In a robot's turning base, a split gear with two loose springs and a ball bearing sit round a fixed hub. Something has to keep them all from lifting out.
- Hub: top face 62 mm across, with three M3 threads on a 54.6 mm circle, the first at 90°. This face is the datum.
- Bearing, flush with it: outer ring 47 mm, inner ring 32 mm. The inner ring turns.
- Gear: its top lies 0.4 mm below the datum. The spring windows reach out to radius 47.5 mm.
- A setting pin comes down into the gear at assembly and needs everything beyond radius 52 mm clear.
- The turning floor passes 4.5 mm above the datum.
- If the robot is lifted by its body, the 3 kg base hangs from this part: 30 N.
- 300 a year, indoors, lightly greased.

One flat ring can do all three jobs, since hub, bearing and gear end at nearly the same height. It is laser-cut from 1.5 mm DC01 sheet, tumbled and blackened.

The outside has to fall between 47.5 mm, where the spring windows end, and 52 mm, where the setting pin needs room. A radius of 50 mm leaves 2 mm or more each way.

The 43 mm bore reaches 2 mm over the bearing's outer ring and stays 5.5 mm clear of the inner one. Three 3.4 mm holes take M3 button screws.

Thickness comes from the headroom: 1.5 mm of sheet and a 1.65 mm screw head use 3.15 of the 4.5 mm. The 30 N is a small load for three M3 screws.

The part in FreeCAD (millimetres):

```python
"""Gear retainer."""

import math
import FreeCAD as App
import Part
from FreeCAD import Vector

CLEAR = {2.5: 2.8, 3: 3.4, 4: 4.5, 5: 5.5}


def sin(degrees):
    return math.sin(math.radians(degrees))


def cos(degrees):
    return math.cos(math.radians(degrees))


def polar(radius, angle, centre=(0, 0)):
    return centre[0] + radius * cos(angle), centre[1] + radius * sin(angle)


def circle_of(count, radius, first=0, centre=(0, 0)):
    return [polar(radius, first + 360 * k / count, centre) for k in range(count)]


RETAINER_D, RETAINER_BORE, RETAINER_T, RETAINER_SCREWS = 100, 43, 1.5, circle_of(3, 27.3, 90)

ring = Part.makeCylinder(RETAINER_D / 2, RETAINER_T)
ring = ring.cut(Part.makeCylinder(RETAINER_BORE / 2, RETAINER_T))
for x, y in RETAINER_SCREWS:
    ring = ring.cut(Part.makeCylinder(CLEAR[3] / 2, RETAINER_T, Vector(x, y, 0)))

result = ring
Part.show(result)
```
